This body carries an encoder's bearings and optics. Heights z run back from its front face; angles start at the optics.
- Two 15 × 24 × 5 bearings start at z 1.3 and 7.5. A 0.7 mm wave washer behind the front one needs a stop; the rear one is held both ways. The front one carries 43 N. A 17.2 collar turns behind them.
- Front: M3 screws, 4.6 deep, 30 circle, at 75°, 195°, 315°.
- Sensor board on z 13: tongue 6.4 wide, in to radius 9.1; M2 at radius 16.6, ±29°; eight pins 0.5 below it, in a straight row at 1.27 pitch, square to the optics' radius and centred on it at 16.8.
- Glass mask 11 × 4.4 × 0.5, outer corners R4, underside z 15, centred at radius 11.6, needs 0.2 of play. Disc at z 15.7.
- LED holder: bore 28.8, foot z 13, M2 at radius 16.4, 60°, 180°, 300°.
- Cover: 38 inside, 40 outside, from z 6.2; countersunk M2 at z 9.5, 0°, 120°, 240°.
At most 35 g; 50,000 a year.

The mass limit picks the material: this shape holds about 10 cm³, which is 27 g in aluminium 6061 and 85 g in brass. It is turned from thick tube, then milled and tapped.

One 24.02 bore takes both bearings with 0.01 a side for retaining compound, so they share an axis. It ends at a 21.5 lip at z 12.5. A groove 25 across and 0.6 wide takes a 0.5 ring, which stops the rear bearing forwards and backs the wave washer.

The M3 threads are 5.5 deep and their drill holes end at 6.3, short of the groove at 6.95. They leave 1.49 of wall to the bearing seat.

A 37.85 step guides the cover, with countersinks that clear its screws' heads. The raised ring, 28.6 across, centres the holder and has a pocket that leaves the mask 0.2 at its ends and outside. A 6.8 channel passes the board's tongue, and a 1.2 deep relief clears the pins.

CAD program (CadQuery, mm):

```python
"""Body."""

from math import cos, radians, sin
import cadquery as cq

HOUSING_D = 40
FLANGE_L, FLANGE_CHAMFER, LEAD_IN = 6, 0.5, 0.3
COVER_T = 1
STEP_D = HOUSING_D - 2 * COVER_T - 0.15
BODY_L = 13
COVER_SCREW_Z = 9.5
COVER_HOLE_D = 2.8
COVER_SCREW_ANGLES = (0, 120, 240)
FIXING_TAP, BOARD_TAP, COVER_TAP = (3, 0.5, 5.5), (2, 0.4, 4.2), (2, 0.4, 4.7)
BEARING_D = 24
BEARING_W = 5
SEAT_D = BEARING_D + 0.02
LIP_D = 21.5
SHAFT_RING_Z = 0.3
SHAFT_RING_T = 1
BORE_RING_T = 0.5
BORE_GROOVE_D = 25
BORE_GROOVE_W = 0.6
WAVE_H = 0.7
FRONT_Z = SHAFT_RING_Z + SHAFT_RING_T
BORE_RING_Z = FRONT_Z + BEARING_W + WAVE_H
BORE_GROOVE_Z = BORE_RING_Z - (BORE_GROOVE_W - BORE_RING_T) / 2
REAR_Z = BORE_RING_Z + BORE_RING_T
LIP_Z = REAR_Z + BEARING_W
OPTIC_R = 11.6
RING_D, RING_Z, MASK_Z = 28.6, 15.3, 15  # the body's raised ring centres the holder and seats the mask
MASK_L, MASK_W, MASK_T, MASK_R, MASK_PLAY = 11, 4.4, 0.5, 4, 0.2  # the pocket leaves room to align the mask
POST_R = 16.4
SENSOR_SCREW_R = 16.6
POST_ANGLES, SENSOR_SCREW_ANGLES = (60, 180, 300), (-29, 29)
TONGUE_W = 6.4
CHANNEL_W, RELIEF_W, RELIEF_X, RELIEF_DEPTH, RELIEF_R = TONGUE_W + 0.4, 11.4, 14.8, 1.2, 1.6
WING_ANGLE = 75
FIXING_D = 30
FIXING_ANGLES = [WING_ANGLE + a for a in (0, 120, 240)]


def polar(r, angle):
    return r * cos(radians(angle)), r * sin(radians(angle))


POSTS = [polar(POST_R, a) for a in POST_ANGLES]
SENSOR_SCREWS = [polar(SENSOR_SCREW_R, a) for a in SENSOR_SCREW_ANGLES]
FIXINGS = [polar(FIXING_D / 2, a) for a in FIXING_ANGLES]


def mask_outline(play=0):
    """Its two round corners keep the mask inside the body's ring."""
    return (
        cq.Sketch()
        .rect(MASK_W + 2 * play, MASK_L + 2 * play)
        .vertices(">X")
        .fillet(MASK_R + play)
    )


def tapped_holes(places, tap, direction):
    """The thread and its deeper tap drill, along the workplane's normal (1) or against it (-1)."""
    d, pitch, depth = tap
    thread = places.circle(d / 2).extrude(direction * depth)
    drill = places.circle((d - pitch) / 2).extrude(direction * (depth + 1.6 * pitch))
    return thread.union(drill)


flange = (
    cq.Workplane("XY")
    .circle(HOUSING_D / 2)
    .extrude(FLANGE_L)
    .faces("<Z")
    .edges()
    .chamfer(FLANGE_CHAMFER)
)
step = (
    cq.Workplane("XY")
    .circle(STEP_D / 2)
    .extrude(BODY_L)
    .faces(">Z")
    .edges()
    .chamfer(LEAD_IN)
)
ring = cq.Workplane("XY").circle(RING_D / 2).extrude(RING_Z)
body = flange.union(step).union(ring)

body = (
    body
    .cut(cq.Workplane("XY").circle(LIP_D / 2).extrude(RING_Z))
    .cut(cq.Workplane("XY").circle(SEAT_D / 2).extrude(LIP_Z))
    .cut(cq.Workplane("XY", origin=(0, 0, BORE_GROOVE_Z)).circle(BORE_GROOVE_D / 2).extrude(BORE_GROOVE_W))
    .faces("<Z")
    .edges(cq.selectors.RadiusNthSelector(0))
    .chamfer(LEAD_IN)
)

# channel for the sensor board
channel = cq.Workplane("XY", origin=(OPTIC_R, 0, BODY_L)).rect(8, CHANNEL_W).extrude(RING_Z - BODY_L)
pocket = (
    cq.Workplane("XY", origin=(OPTIC_R, 0, MASK_Z))
    .placeSketch(mask_outline(MASK_PLAY))
    .extrude(MASK_T)
)
# relief under the sensor board's pins
relief = (
    cq.Workplane("XY", origin=(RELIEF_X, 0, BODY_L - RELIEF_DEPTH))
    .box(8, RELIEF_W, RELIEF_DEPTH, centered=(False, True, False))
    .edges("|Z")
    .fillet(RELIEF_R)
)
body = body.cut(channel).cut(pocket).cut(relief)

fixing_places = cq.Workplane("XY").pushPoints(FIXINGS)
board_places = cq.Workplane("XY", origin=(0, 0, BODY_L)).pushPoints(POSTS + SENSOR_SCREWS)
body = body.cut(tapped_holes(fixing_places, FIXING_TAP, 1)).cut(tapped_holes(board_places, BOARD_TAP, -1))

cover_hole = tapped_holes(cq.Workplane("YZ", origin=(STEP_D / 2, 0, COVER_SCREW_Z)), COVER_TAP, -1)
# countersinks that clear the screws' heads
countersink = cq.Workplane(obj=cq.Solid.makeCone(
    COVER_HOLE_D / 2 - 1, COVER_HOLE_D / 2 + 1, 2,
    pnt=cq.Vector(STEP_D / 2 - 1, 0, COVER_SCREW_Z), dir=cq.Vector(1, 0, 0),
))
for angle in COVER_SCREW_ANGLES:
    body = body.cut(cover_hole.rotate((0, 0, 0), (0, 0, 1), angle))
    body = body.cut(countersink.rotate((0, 0, 0), (0, 0, 1), angle))

result = body
```
